This plate closes the motor end of a slide module and carries its connectors. Sizes in mm: x outward from the base's end face, y from the centre, z from the bed.
- Base: 85 wide, M3 threads at (±30, 4.7) and (±38.2, 11.7). Each side has a sensor slot, 4.4 high inside and 3.4 deep, with its middle at z 22.7; its end must stay open for the sensors' nut plates.
- Motor cover: 67.4 wide, crown z 48.3, flat underside z 46. This end of it has no screws and needs support.
- Motor: ends at x −6.
- Connectors, fitted from inside with a nut outside: M12 with a flat, 11.2 across, at (29, 22); M8, 7.2 across, at (24, 39) and (−28.5, 15). They must not turn, and the M12 shell must earth the plate.
- The plate must not touch the bed.
- Loads: plugs pushed and pulled by hand; none from the drive.
- Indoors; 400 a year.

With only hand loads to carry, this can be a thin cap. I mill it from 6061-T6 and anodise it. It is 4.5 mm thick along a ridge at z 8, and the outer face falls back 3° above and below.

A nut can't sit square on a sloping face, so each connector gets a spot face, with 3.1, 2.4 and 3.7 mm of plate left under the nuts. The M12 spot face is kept free of anodising, so the shell earths the plate. The holes are D-shaped, 0.2 mm over the connector, and hold it against turning.

A ledge on the inner face, 36 mm wide with its top at z 46, supports the loose end of the cover. It stands in 3 mm, half the gap to the motor. Notches 5.6 mm high keep the sensor slots open. The lower edge is 0.2 mm above the bed, so the base's feet alone touch it. The 3.4 mm screw holes would let the plate drop by the same 0.2 mm, so a 0.2 mm shim goes under it while the screws are tightened. Four counterbores sink the M3 heads almost flush and leave 1.5 mm beneath them.

CAD program (FreeCAD, mm):

```python
"""Rear plate."""

import math
import FreeCAD as App
import Part
from FreeCAD import Vector

WIDTH = 85
SIDE = WIDTH / 2
M3_CLEAR = 3.4
M3_SINK = 6
M3_HEAD_H = 3
PLATE_T = 4.5  # at the ridge
RIDGE_Z, LEAN = 8, 3  # the outer face falls back by this angle above and below the ridge
PLATE_LIFT = 0.2  # above the seating face
SHOULDER_Z = 30.5
SHOULDER_R = 2.8
PLATE_CORNER_R = 1
NOTCH_H = 5.6  # lets the nut plates into the sensor slot
NOTCH_R = 1.6
END_SCREWS = [(side * y, z) for side in (-1, 1) for y, z in ((30, 4.7), (38.2, 11.7))]
REST_T, REST_H, REST_HALF = 3, 4.5, 18  # ledge on the rear plate under the motor cover
RELIEF_Y, RELIEF_H, RELIEF_RAMP = 22.5, 0.8, 2  # under the middle of the floor
SENSOR_SLOT = (22.7, 2.8, 4.4, 1, 3.4)
SENSOR_Z = SENSOR_SLOT[0]
COVER_HALF = 33.7
CROWN_Z = 48.3
CROWN_EDGE = (24.6, 47.7)
EAVE_START, EAVE_Z, EAVE_R = (25.4, 47.2), 46.4, 1.5
ROOF_Z = 46
WING_TOP = 49.5
M12 = dict(thread=12, flat=11.2, front=14, flange=15, flange_t=2.5, boot=11, tail=14, nut=15, nut_t=2.5, spot=18, pins=5.8, pin=1.5)
M8 = dict(thread=8, flat=7.2, front=10.5, flange=10, flange_t=2, boot=8, tail=12, nut=10, nut_t=2.5, spot=12.5, pins=3.4, pin=1)
POWER_AT, ENCODER_PLUG_AT, SENSOR_PLUG_AT = (29, 22), (24, 39), (-28.5, 15)
PANEL = [(*POWER_AT, M12, 3.1), (*ENCODER_PLUG_AT, M8, 2.4), (*SENSOR_PLUG_AT, M8, 3.7)]  # y, z, size, plate left under the spot face
PANEL_PLAY, PANEL_CORNER_R = 0.1, 1.3
X = Vector(1, 0, 0)


def corners(shape, *points):
    """The edges along x at these (y, z), on either side."""
    return [e for e in shape.Edges
            if any(math.dist((abs(e.CenterOfMass.y), e.CenterOfMass.z), p) < 0.01 for p in points)]


def crowned(lower):
    """A plate with the covers' top over the half outline given, which runs from the middle to the side."""
    half = [*lower, (COVER_HALF, EAVE_Z), EAVE_START, CROWN_EDGE]
    points = [Vector(0, -y, z) for y, z in reversed(half)] + [Vector(0, y, z) for y, z in half]
    crown = Part.Arc(points[-1], Vector(0, 0, CROWN_Z), points[0]).toShape()
    outline = Part.Wire(Part.makePolygon(points).Edges + [crown])
    body = Part.Face(outline).extrude(X * PLATE_T)
    return body.makeFillet(EAVE_R, corners(body, (COVER_HALF, EAVE_Z)))


def plate_outline():
    floor = SIDE - SENSOR_SLOT[4]
    notch = [(floor, SENSOR_Z - NOTCH_H / 2), (floor, SENSOR_Z + NOTCH_H / 2)]
    body = crowned([(RELIEF_Y - RELIEF_RAMP, RELIEF_H + PLATE_LIFT), (RELIEF_Y, PLATE_LIFT), (SIDE, PLATE_LIFT), (SIDE, notch[0][1]), *notch,
                    (SIDE, notch[1][1]), (SIDE, SHOULDER_Z), (COVER_HALF, SHOULDER_Z)])
    body = body.makeFillet(NOTCH_R, corners(body, *notch))
    body = body.makeFillet(SHOULDER_R, corners(body, (COVER_HALF, SHOULDER_Z)))
    return body.makeFillet(PLATE_CORNER_R, corners(body, (SIDE, SHOULDER_Z)))


def plate_t(z):
    return PLATE_T - abs(z - RIDGE_Z) * math.tan(math.radians(LEAN))


def end_plate():
    """Its inner face lies on x = 0."""
    plate = plate_outline()
    for z in (0, WING_TOP):
        ridge = Vector(PLATE_T, -WIDTH, RIDGE_Z)
        wedge = Part.makePolygon([ridge, Vector(PLATE_T, -WIDTH, z), Vector(plate_t(z), -WIDTH, z), ridge])
        plate = plate.cut(Part.Face(wedge).extrude(Vector(0, 2 * WIDTH, 0)))
    for y, z in END_SCREWS:
        plate = plate.cut(Part.makeCylinder(M3_CLEAR / 2, PLATE_T, Vector(0, y, z), X))
        plate = plate.cut(Part.makeCylinder(M3_SINK / 2, PLATE_T, Vector(PLATE_T - M3_HEAD_H, y, z), X))
    return plate


def panel_hole(size):
    """A circle with a flat on its lower side, the corners rounded."""
    r = size["thread"] / 2 + PANEL_PLAY
    flat = r - (size["flat"] + 2 * PANEL_PLAY)
    # centre of the corner arc, and the angle at which it meets the circle
    cz = flat + PANEL_CORNER_R
    cy = math.sqrt((r - PANEL_CORNER_R) ** 2 - cz ** 2)
    meet = math.atan2(cz, cy)
    middle = (meet - math.pi / 2) / 2
    y1, z1 = r * math.cos(meet), r * math.sin(meet)
    y2, z2 = cy + PANEL_CORNER_R * math.cos(middle), cz + PANEL_CORNER_R * math.sin(middle)
    hole = Part.Wire([
        Part.Arc(Vector(0, y1, z1), Vector(0, 0, r), Vector(0, -y1, z1)).toShape(),
        Part.Arc(Vector(0, -y1, z1), Vector(0, -y2, z2), Vector(0, -cy, flat)).toShape(),
        Part.LineSegment(Vector(0, -cy, flat), Vector(0, cy, flat)).toShape(),
        Part.Arc(Vector(0, cy, flat), Vector(0, y2, z2), Vector(0, y1, z1)).toShape(),
    ])
    return Part.Face(hole)


plate = end_plate()
rest = Part.makeBox(REST_T, 2 * REST_HALF, REST_H, Vector(-REST_T, -REST_HALF, ROOF_Z - REST_H))
rest = rest.makeFillet(1, corners(rest, (REST_HALF, ROOF_Z - REST_H), (REST_HALF, ROOF_Z)))
plate = plate.fuse(rest).removeSplitter()
for y, z, size, thickness in PANEL:
    plate = plate.cut(panel_hole(size).translated(Vector(0, y, z)).extrude(X * PLATE_T))
    # spot face for the nut; the power connector's is left bare, for earth
    plate = plate.cut(Part.makeCylinder(size["spot"] / 2, PLATE_T, Vector(thickness, y, z), X))

result = plate
Part.show(result)
```
